- Closes the left side of a robot's forearm to IP30. Datum: elbow axis x = 0, centre line z = 0, heights from the flat seat.
- The seat narrows from 46 mm half-height at the elbow to a 38.5 mm radius round the wrist axis at x = 160.
- The elbow barrel, Ø88.8, stands proud of the seat.
- Cables and a bearing carrier rise up to 17 mm between x = 70 and 185.
- Folded tightest, the upper arm lies at 60° to the forearm. It passes 6.5 mm above the seat, and its edge crosses the centre line at x = 50.
- M3 threads at x = 35, z = ±38.5 and x = 119, z = ±32.5.
- Air outlets for 4 mm hoses at x = 77 and 90.5, z = ±22.5. Unused pairs are closed by blanks that snap into 26 × 6.5 mm windows.
- An 8 mm threaded socket sits at x = 175, z = −7.
- Needed: 800 a year.

Two heights are wanted: tall over the cables, and nearly flat where the upper arm folds over. The cover is therefore a 2.5 mm apron with a raised part 21 mm high. Its 2 mm wall leaves 19 mm inside for contents of 17 mm.

The raised part ends toward the elbow in an arrow. The folded arm's edge lies 30° from square to the forearm, and the arrow's flanks lean 33°, so they stay clear of it. The apron passes underneath and runs on as two horns round the barrel to x = 26. The rear screws hold the horns.

I mould it in ABS, with sides that lean in for release and a 1 mm radius at the root of the step. The front screws sit in deep wells with a 3 mm floor, each tied to the side wall by a rib. Each air window lies in a shallow 33 × 13 mm recess that takes the blank's rim. An 8.2 mm hole takes the socket.

With its outlets in use, a window without a blank misses IP30: between the two hoses it stays open over 9.5 × 6.5 mm, and a 2.5 mm rod must not enter. I therefore ask the blank's designer for a second kind for used pairs, with a 4 mm hole only where a hose passes: 10 mm from its middle toward the elbow and 3.5 mm toward the wrist. It snaps into the same window, and a used pair meets IP30 only with it in place.

The model, in CadQuery:

```python
"""Left forearm cover. x is the brief's x, z is the height above the seat, and y runs against the brief's z: the socket at z = -7 lies at y = 7."""

import math
import cadquery as cq

FORE_L = 160
SHELL = 2.5
CLEAR = {2.5: 2.9, 3: 3.4, 4: 4.5, 5: 5.5, 6: 6.6, 8: 9}
ELBOW_R = 46
NOSE_R = 38.5
FORE_COVER_H = 21
FORE_SHELL = 2
ARROW_X, ARROW_ANGLE = 51.5, 33  # step of the covers, which clears the folded upper arm
FORE_SCREWS, HORN_SCREWS, HORN_X = [(119, 32.5), (119, -32.5)], [(35, 38.5), (35, -38.5)], 26
OVAL = (33, 13)
OVAL_WINDOW = (26, 6.5)
HAND_SOCKET = (175, -7)
AIR_Z = 22.5
AIR_OVALS = [(87, s * AIR_Z) for s in (1, -1)]  # the left cover's windows lie over the air outlets


def polar(r, angle):
    return r * math.cos(math.radians(angle)), r * math.sin(math.radians(angle))


def drill(spots, top, d, depth):
    return cq.Workplane("XY", origin=(0, 0, top)).pushPoints(spots).circle(d / 2).extrude(-depth)


def boss(at, d, height, draft):
    top_r = d / 2 - height * math.tan(math.radians(draft))
    return cq.Workplane(obj=cq.Solid.makeCone(d / 2, top_r, height, cq.Vector(*at)))


def oval(length, width, centres, start, end):
    return cq.Workplane("XY", origin=(0, 0, start)).pushPoints(centres).slot2D(length, width).extrude(end - start)


def screw_wells(cover, spots, height, skin, rib=1.4, floor=3, wall=1.8):
    """Sunk seats for a cover's M3 screws, each tied to the wall beside it."""
    for x, y in spots:
        web = cq.Workplane("XY").center(x, y + math.copysign(6, y)).rect(rib, 12).extrude(height, taper=-0.8)
        cover = cover.union(boss((x, y, 0), 6.4 + 2 * wall, height, -0.8).union(web).intersect(skin))
        cover = cover.cut(boss((x, y, floor), 6.4, height, -0.8))
    return cover.cut(drill(spots, floor, CLEAR[3], floor))


FORE_TAPER = math.degrees(math.asin((ELBOW_R - NOSE_R) / FORE_L))


def forearm_apron(height):
    """The forearm's outline in front of the horns, less the round of the elbow."""
    x1, y1 = polar(NOSE_R, 90 - FORE_TAPER)
    y_in = math.sqrt(ELBOW_R**2 - HORN_X**2)
    y_out = y1 + (FORE_L + x1 - HORN_X) * math.tan(math.radians(FORE_TAPER))
    return (
        cq.Workplane("XY")
        .moveTo(HORN_X, -y_in)
        .lineTo(HORN_X, -y_out)
        .lineTo(FORE_L + x1, -y1)
        .threePointArc((FORE_L + NOSE_R, 0), (FORE_L + x1, y1))
        .lineTo(HORN_X, y_out)
        .lineTo(HORN_X, y_in)
        .threePointArc((ELBOW_R, 0), (HORN_X, -y_in))
        .close()
        .extrude(height, taper=0.6)
    )


def bulge_outline(inset, nose):
    """The raised part of a forearm cover: an arrow toward the elbow, round at the wrist."""
    lean, fall = math.tan(math.radians(ARROW_ANGLE)), math.tan(math.radians(FORE_TAPER))
    tip, (x1, y1) = ARROW_X + inset * math.hypot(1, lean), polar(NOSE_R - inset + nose * fall, 90 - FORE_TAPER)
    end = FORE_L - nose
    y0 = (y1 + (end + x1 - tip) * fall) / (1 + lean * fall)
    outline = (
        cq.Workplane("XY")
        .moveTo(end + x1, -y1)
        .threePointArc((end + math.hypot(x1, y1), 0), (end + x1, y1))
        .lineTo(tip + lean * y0, y0)
        .lineTo(tip, 0)
        .lineTo(tip + lean * y0, -y0)
        .close()
    )
    face = cq.Face.makeFromWires(outline.val())
    face = face.fillet2D(8 - inset, [v for v in face.Vertices() if abs(v.X - tip - lean * y0) < 1e-3])
    face = face.fillet2D(24 - inset, [v for v in face.Vertices() if abs(v.X - tip) < 1e-3])
    return face.outerWire()


def forearm_cover_skin(inset):
    levels = [(0, 0.2, 0), (14 - inset / 2, 0.6, 0), (FORE_COVER_H - inset, 1.8, 11 - inset / 2)]
    outlines = [bulge_outline(inset + lean, nose).moved(cq.Location(cq.Vector(0, 0, z))) for z, lean, nose in levels]
    return (
        cq.Workplane(obj=cq.Solid.makeLoft(outlines, True))
        .edges()
        .filter(lambda e: abs(e.Center().z - levels[2][0]) < 1e-3)
        .fillet(3 - inset)
        .edges()
        .filter(lambda e: abs(e.Center().z - levels[1][0]) < 1e-3)
        .fillet(6 - inset)
    )


def forearm_cover(ovals):
    cover = cq.Workplane("XY").box(220, 120, SHELL, centered=(False, True, False)).union(forearm_cover_skin(0))
    seat = cover.faces("+Z").faces("<Z").val()
    cover = cover.newObject([e for wire in seat.innerWires() for e in wire.Edges()]).fillet(FORE_SHELL / 2)
    cover = cover.intersect(forearm_apron(FORE_COVER_H + 1)).cut(forearm_cover_skin(FORE_SHELL))
    cover = screw_wells(cover, FORE_SCREWS, FORE_COVER_H, forearm_cover_skin(1), rib=5)
    return (
        cover.cut(drill(HORN_SCREWS, SHELL, CLEAR[3], SHELL))
        .cut(oval(*OVAL, ovals, FORE_COVER_H - 0.9, FORE_COVER_H + 1))
        .cut(oval(*OVAL_WINDOW, ovals, FORE_COVER_H - FORE_SHELL - 0.1, FORE_COVER_H))
    )


cover = forearm_cover(AIR_OVALS)
cover = cover.cut(drill([(HAND_SOCKET[0], -HAND_SOCKET[1])], FORE_COVER_H, 8.2, FORE_SHELL))  # the hand's socket

result = cover
```
